Close the outer end of a drone's right tail panel with a streamlined tip that locates both skins and survives being knocked in transport. The panel ends square at x 420, measured along it from the aircraft's centreline, with a chord of 99 mm, an inverted-camber section about 12% thick inside two 1 mm skins, and a glue gap of 0.2 mm. Inside the panel, the web in front of the control surface ends at x 404, which limits how far anything may reach inward. Only light air loads act on it, in rain and sun, and 150 a year are wanted.

This is a small, doubly curved piece with a precise plug on one end. I sinter it in PA12 and paint it with the skins.

A spigot reaches 14 mm into the panel, to x 406, so it stays 2 mm clear of the web. It fills the section between the skins less 0.2 mm of glue, which holds both skins to their shape at the open end. It stops at 80% of the chord, because behind that the space is too thin for a useful plug.

Outside, the tip begins flush with the skins and runs out to x 474. The chord shrinks from 99 to 26 mm while the section rises by 20 mm, and the trailing edge moves 31 mm aft. The leading edge therefore sweeps back in a curve, and a knock from ahead glances off.

I leave it solid. It has no thin wall to crack when knocked and no cavity to trap powder, at the price of a piece that weighs roughly 40 g.

The model, in CadQuery:

```python
"""Starboard tail tip. It is mirrored from the port one, so its x values are negative: the panel's end, x 420, lies at x = -420."""

import math
import cadquery as cq

SKIN = 1.0
BOND, TAIL_BOND = 0.15, 0.2  # glue lines; the small tail skins are formed less evenly
INVERTED = ((0, 12, 12), (1.25, 13.05, 8.8), (2.5, 13.25, 7.25), (5, 13.3, 5.15), (10, 12.9, 2.5), (15, 12.35, 0.95), (20, 11.75, 0.2), (30, 10.5, 0),
            (40, 9.25, 0), (50, 7.95, 0), (60, 6.55, 0), (70, 5.05, 0), (80, 3.45, 0), (90, 1.77, 0), (100, 0, 0))
FLAT_FROM = 30

# The tail is a straight-tapered surface. Its frame has x along the trailing edge and z = 0 on the flat underside.
ROOT, TIP = 36, 420
ROOT_CHORD, TIP_CHORD = 229, 99
INCIDENCE = math.atan(INVERTED[0][1] / 100)  # Of the chord against the flat underside, in radians.
CHORD_PLANE = cq.Location((0, 0, SKIN / math.cos(INCIDENCE)), (1, 0, 0), -math.degrees(INCIDENCE))  # Where the two skins part.

TAIL_TIP = ((TIP + BOND, 99, 0, 0, 1, 1), (438, 90, 3, 1, 1, 0.95), (453, 76, 10, 4, 1, 0.85), (465, 54, 20, 11, 1, 0.8), (474, 26, 31, 20, 1, 0.8))
SPIGOT = 14  # the tips are pieces of their own


def between(rows, at):
    """The row at that station, on curves that pass through the given rows and never overshoot them."""
    k = min(max(sum(r[0] <= at for r in rows) - 1, 0), len(rows) - 2)

    def rate(i, c):
        return (rows[i + 1][c] - rows[i][c]) / (rows[i + 1][0] - rows[i][0])

    def slope(i, c):
        if i in (0, len(rows) - 1):
            return rate(min(i, len(rows) - 2), c)
        p, q, a, b = rate(i - 1, c), rate(i, c), rows[i][0] - rows[i - 1][0], rows[i + 1][0] - rows[i][0]
        return 3 * (a + b) / ((a + 2 * b) / p + (2 * a + b) / q) if p * q > 0 else 0

    h = rows[k + 1][0] - rows[k][0]
    t = (at - rows[k][0]) / h
    return [at] + [(1 + 2 * t) * (1 - t) ** 2 * rows[k][c] + t * (1 - t) ** 2 * h * slope(k, c) + t * t * (3 - 2 * t) * rows[k + 1][c] + t * t * (t - 1) * h * slope(k + 1, c) for c in range(1, len(rows[0]))]


def foil_point(section, chord, thick, side, s):
    """On the inside of the upper (1) or lower (-1) skin, from the nose (s = 0) to the trailing edge at the origin (s = 1)."""
    rows = [(math.sqrt(p / 100), (upper if side > 0 else lower) - section[0][1] * (1 - p / 100)) for p, upper, lower in section]
    return cq.Vector(chord * (s * s - 1), chord * thick * between(rows, s)[1] / 100)


def foil_side(section, chord, thick, side, grow, last=100):
    """The edges of one side of a section, grown outward, from the nose to the station last."""
    stations = [math.sqrt(p / 100) for p, _, _ in section if p <= (last if side > 0 else FLAT_FROM)]
    ways = [(foil_point(section, chord, thick, side, s + 1e-4) - foil_point(section, chord, thick, side, s - 1e-4)).normalized() for s in stations]
    if side < 0:
        ways[-1] = foil_point(section, chord, thick, side, stations[-1]).normalized() * -1
    points = [foil_point(section, chord, thick, side, s) + cq.Vector(-w.y, w.x) * (grow * side) for s, w in zip(stations, ways)]
    curve = cq.Edge.makeSpline(points, tangents=[ways[0], ways[-1]], parameters=stations)
    if side > 0:
        return [curve]
    return [curve, cq.Edge.makeLine(points[-1], points[-1] + ways[-1] * (chord * (last - FLAT_FROM) / 100 / ways[-1].x))]


def foil(section, chord, above, below, grow, last=100):
    upper, lower = foil_side(section, chord, above, 1, grow, last), foil_side(section, chord, below, -1, grow, last)
    return cq.Wire.assembleEdges([*upper, cq.Edge.makeLine(upper[-1].endPoint(), lower[-1].endPoint()), *lower[::-1]])


def foil_body(rows, grow, last=100):
    """A loft through sections of a panel, in the panel's frame."""
    upright = cq.Location(cq.Plane.named("YZ"))
    return cq.Solid.makeLoft([
        foil(INVERTED, chord, above, below, grow, last).moved(CHORD_PLANE * cq.Location((x, trail, rise)) * upright)
        for x, chord, trail, rise, above, below in rows
    ])


def straight(*stations):
    return [(x, ROOT_CHORD + (TIP_CHORD - ROOT_CHORD) * (x - ROOT) / (TIP - ROOT), 0, 0, 1, 1) for x in stations]


def make_port_tail_tip():
    spigot = foil_body(straight(TIP - SPIGOT, TIP + 1), -TAIL_BOND, 80)
    return cq.Workplane(obj=foil_body(TAIL_TIP, SKIN)).union(cq.Workplane(obj=spigot))


result = make_port_tail_tip().mirror("YZ")
```
